A camera gimbal hangs ahead of a drone's frame, and this part reaches out to carry it. Yearly need: 200.

z = 0 is the top of the lower frame plate, y = 0 the aircraft's centre, nose to −y. The upper plate's underside is at z = 43. Lower plate: front edge at y = −167, 3.4 mm holes at x = ±33.5, y = −160. Upper plate: front edge at y = −200, holes at x = ±33.5, y = −194 and −160.

The gimbal's shoe bolts up against z = 0 with M3 screws at x = ±12, y = −259 and −233. The gimbal weighs 0.8 kg and hangs at y = −269; allow for 3 g.

A range sensor looks forward through the front at z = 12. Its body is a slot shape, 22.9 × 9.9 mm, and its lead runs back into the frame. Rain and dust get everywhere here.

3 g on 0.8 kg is about 24 N. The bracket hangs by its front screws at y = −194, 75 mm behind the load, and the plates hold its tail down at y = −160, 34 mm further back. That makes 24 × 109 / 34 = 77 N for the two M3 in front, and 24 × 75 / 34 = 53 N at the tail. The load is small, so I spend the effort on stiffness and weight, in one piece milled from 6061-T6.

Two ribs, 7 mm wide and 43 high, reach back between the plates as a fork. Ahead of them lies a tray with a 6 mm floor, a 6 mm rear wall and a 9 mm front bar. The ribs slope down to 24 mm at the front, where the moment has gone. The wall runs on sideways to 112 mm.

From below, 4 mm deep pockets leave a 2 mm skin, with two lands 9 mm wide for the shoe's screws. Windows lighten the fork. The bar has a 23 × 10 mm slot for the sensor, and a window in the wall lets its lead through.

The tray is open to the rain. Without a drain, water would stand in it 7.5 mm deep, up to the window's sill and two thirds of the way up the sensor's back, and then run into the frame. So four 5 mm holes go through the 2 mm skin, at x = ±25, y = −263 and −210. There is one near each corner, so the tray drains with the nose up or down.

The model, in build123d:

```python
"""Nose bracket."""

from build123d import *

PITCH = {2: 0.4, 2.5: 0.45, 3: 0.5, 4: 0.7, 5: 0.8, 6: 1.0}  # ISO 261 coarse
DEEP_R = 7.5  # inside corners of walls as high as the bay
Z = Vector(0, 0, 1)
HANGS = (Align.CENTER, Align.CENTER, Align.MAX)
SIDES = (1, -1)


def seats(points, out=Z):
    """A place at each point, with its z axis out of the face."""
    return [Plane(origin=p, z_dir=out).location for p in points]


BAY_H = 43
NOSE_W, NOSE_RIB, NOSE_FRONT, NOSE_BAR, NOSE_BACK, NOSE_WALL, NOSE_REAR = 74, 7, -277, 9, -205, 6, -152
NOSE_FRONT_H, NOSE_CHAMFER, NOSE_FLOOR, WING_W, WING_Z = 24, 2.5, 6, 112, 8
NOSE_WINDOW, NOSE_WINDOW_Z, SENSOR, SENSOR_Z = (40, 15), 21, (23, 10), 12
NOSE_RIB_X = (NOSE_W - NOSE_RIB) / 2
FORK_WINDOW = (-177, BAY_H / 2, 26, 33)  # y, z, length, height: in both ribs, between the plates
NOSE_POCKETS, NOSE_SKIN = [(0, -214.5, 69, 23), *[(x, -238.5, width, 71) for x, width in ((-25.5, 18), (0, 15), (25.5, 18))]], 2
NOSE_TOP_SCREWS = [(s * NOSE_RIB_X, y) for s in SIDES for y in (-194, -160)]
NOSE_FOOT_SCREWS = [(s * NOSE_RIB_X, -160) for s in SIDES]
NOSE_DRAINS, NOSE_DRAIN_D = [(s * 25, y) for s in SIDES for y in (-263, -210)], 5  # near the tray's corners, through the skin over the pockets
YAW_Y = -269
SHOE_SCREWS = [(s * 12, y) for s in SIDES for y in (10, 36)]


def holes(places, d, depth):
    with Locations(*places):
        Cylinder(d / 2, depth, align=HANGS, mode=Mode.SUBTRACT)


def tapped(places, m, depth):
    """A blind thread, with the core hole three pitches deeper."""
    holes(places, m, depth)
    holes(places, round(m - PITCH[m], 2), depth + 3 * PITCH[m])


def block(xs, ys, zs, mode=Mode.ADD):
    with Locations(Pos(*[sum(span) / 2 for span in (xs, ys, zs)])):
        Box(*[abs(b - a) for a, b in (xs, ys, zs)], mode=mode)


def outline(points, plane=Plane.XY):
    """A polygon on a plane; a point (u, v, r) has a round corner."""
    with BuildSketch(plane) as sketch:
        with BuildLine():
            Polyline(*[p[:2] for p in points], close=True)
        make_face()
        for u, v, r in (p for p in points if len(p) == 3):
            fillet(sketch.vertices().sort_by_distance((u, v, 0))[0], r)
    face = sketch.sketch.face()
    return face if face.normal_at().dot(plane.z_dir) > 0 else -face


def flat(points, z=0.0):
    return [(p[0], p[1], z) for p in points]


def windows(rows, r):
    with BuildSketch() as sketch:
        for x, y, width, length in rows:
            with Locations((x, y)):
                RectangleRounded(width, length, min(r, width / 2 - 0.5))
    return sketch.sketch


half, inner, wing, wall = NOSE_W / 2, NOSE_W / 2 - NOSE_RIB, WING_W / 2, NOSE_BACK + NOSE_WALL
plan = [(half, NOSE_FRONT, 2), (half, NOSE_BACK, DEEP_R), (wing, NOSE_BACK), (wing, wall), (half, wall, DEEP_R), (half, NOSE_REAR), (inner, NOSE_REAR),
        (inner, wall, DEEP_R)]
with BuildPart() as part:
    extrude(outline([*plan, *[(-p[0], *p[1:]) for p in reversed(plan)]]), BAY_H)
    length = NOSE_BACK - NOSE_FRONT - NOSE_BAR
    extrude(Plane.XY.offset(NOSE_FLOOR) * windows([(0, NOSE_BACK - length / 2, 2 * inner, length)], 5.5), BAY_H, mode=Mode.SUBTRACT)
    slope = [(NOSE_FRONT, NOSE_FRONT_H - NOSE_CHAMFER), (NOSE_FRONT + NOSE_CHAMFER, NOSE_FRONT_H), (NOSE_BACK - 12, BAY_H), (NOSE_FRONT, BAY_H)]
    extrude(outline(slope, Plane.YZ), wing, both=True, mode=Mode.SUBTRACT)
    for s in SIDES:
        block((s * half, s * wing), (NOSE_FRONT, NOSE_REAR), (0, WING_Z), Mode.SUBTRACT)
    extrude(Plane.XZ.offset(-wall) * windows([(0, NOSE_WINDOW_Z, *NOSE_WINDOW)], 7.2), NOSE_WALL, mode=Mode.SUBTRACT)
    with BuildSketch(Plane.XZ.offset(-NOSE_FRONT)):
        with Locations((0, SENSOR_Z)):
            SlotOverall(*SENSOR)
    extrude(amount=-NOSE_BAR, mode=Mode.SUBTRACT)
    extrude(Plane.YZ * windows([FORK_WINDOW], 5.5), half, both=True, mode=Mode.SUBTRACT)
    extrude(windows(NOSE_POCKETS, 5.5), NOSE_FLOOR - NOSE_SKIN, dir=Z, mode=Mode.SUBTRACT)
    tapped(seats(flat(NOSE_TOP_SCREWS, BAY_H)), 3, 8)
    tapped(seats(flat(NOSE_FOOT_SCREWS), -Z), 3, 8)
    holes(seats([(x, YAW_Y + y, 0) for x, y in SHOE_SCREWS], -Z), 3, NOSE_FLOOR)
    holes(seats(flat(NOSE_DRAINS, NOSE_FLOOR)), NOSE_DRAIN_D, NOSE_FLOOR)

result = part.part
```
